In a motor's holding brake, a friction disc must turn with the shaft yet slide along it by 0.2 mm. Design the hub that joins them. The disc is a phenolic pressing, 5 mm thick, and its bore will be made to suit your hub.

From a shoulder on the shaft, the 25 mm seat runs 20 mm to a circlip, with an 8 mm key standing 3 mm proud. The disc lies 3 to 8 mm from the shoulder, and slides up to 8.2 mm. A fixed plate with a 58 mm bore surrounds the hub's start.

Assembly is blind: disc and brake arrive from the rear as one unit, after passing over a bearing 47 mm across. The brake holds 18 Nm, with little backlash. Dust from the lining is the only dirt. We make 20,000 motors a year, with one hub in each.

The bearing sets the smallest diameter: the disc's bore has to pass 47 mm, so the hub's tooth roots lie at 49 mm. The tips lie at 54 mm, 2 mm clear of the plate. Such a toothed shape with a keyway is what pressing and sintering make cheaply, since the powder tool forms both at once. The bore is then ground.

There are 24 straight-flanked teeth. At 18 Nm they carry about 700 N in all, or some 2.5 MPa on the phenolic if all bear, which is gentle. They run 10 mm along the hub, but the last 1.8 mm fall away in a cone. It centres the disc as it arrives unseen, and ends at 8.2 mm, so the disc always sits on full teeth.

Beyond the teeth a 38 mm boss fills the length to the circlip, and leaves 2.7 mm of metal over the keyway's corners.

CAD program (CadQuery, mm):

```python
"""Brake hub."""

import math
import cadquery as cq

KEY_W = 8
KEY_H = 7
KEY_SUNK = 4
FRONT_BEARING = (25, 52, 15, 33.6)
HUB_L = 20
HUB_TEETH_L = 10
HUB_BOSS_D = 38
HUB_TEETH = 24
HUB_ROOT_R = 24.5
HUB_TIP_R = 27
HUB_PLAY = 0.04
HUB_LEAD_IN = 1.8


def polar(radius, angle):
    return radius * math.cos(math.radians(angle)), radius * math.sin(math.radians(angle))


def revolved(points):
    """A solid of revolution about Z from a half section through (radius, z)."""
    return cq.Workplane("XZ").polyline(points).close().revolve(360, (0, 0), (0, 1))


HUB_SEAT_R = FRONT_BEARING[0] / 2


def hub_teeth(play):
    """Straight-flanked teeth, grown by the play."""
    step, grow = 360 / HUB_TEETH, math.degrees(play / HUB_TIP_R) * 0.6
    tooth = ((HUB_ROOT_R, -0.32 * step - grow), (HUB_TIP_R, -0.18 * step - grow), (HUB_TIP_R, 0.18 * step + grow), (HUB_ROOT_R, 0.32 * step + grow))
    return [polar(radius + play, k * step + angle) for k in range(HUB_TEETH) for radius, angle in tooth]


def hub_bore(radius):
    keyway_h = HUB_SEAT_R + KEY_H - KEY_SUNK + 0.3
    keyway = cq.Workplane("XY").center(0, keyway_h / 2).rect(KEY_W, keyway_h).extrude(HUB_L)
    return cq.Workplane("XY").circle(radius).extrude(HUB_L).union(keyway)


def brake_hub_blank():
    teeth = cq.Workplane("XY").polyline(hub_teeth(0)).close().extrude(HUB_TEETH_L)
    low = HUB_TEETH_L - HUB_LEAD_IN  # the teeth end in a cone that centres the disc
    lead_in = revolved([(HUB_ROOT_R - 0.5, HUB_TEETH_L), (HUB_TIP_R - 0.3, low), (HUB_TIP_R + 1, low), (HUB_TIP_R + 1, HUB_TEETH_L)])
    boss = revolved([(0, 0), (HUB_ROOT_R - 2, 0), (HUB_ROOT_R - 2, HUB_TEETH_L), (HUB_BOSS_D / 2 + 0.8, HUB_TEETH_L), (HUB_BOSS_D / 2, HUB_TEETH_L + 0.8), (HUB_BOSS_D / 2, HUB_L), (0, HUB_L)])
    return teeth.cut(lead_in).union(boss)


result = brake_hub_blank().cut(hub_bore(HUB_SEAT_R + HUB_PLAY / 2))
```
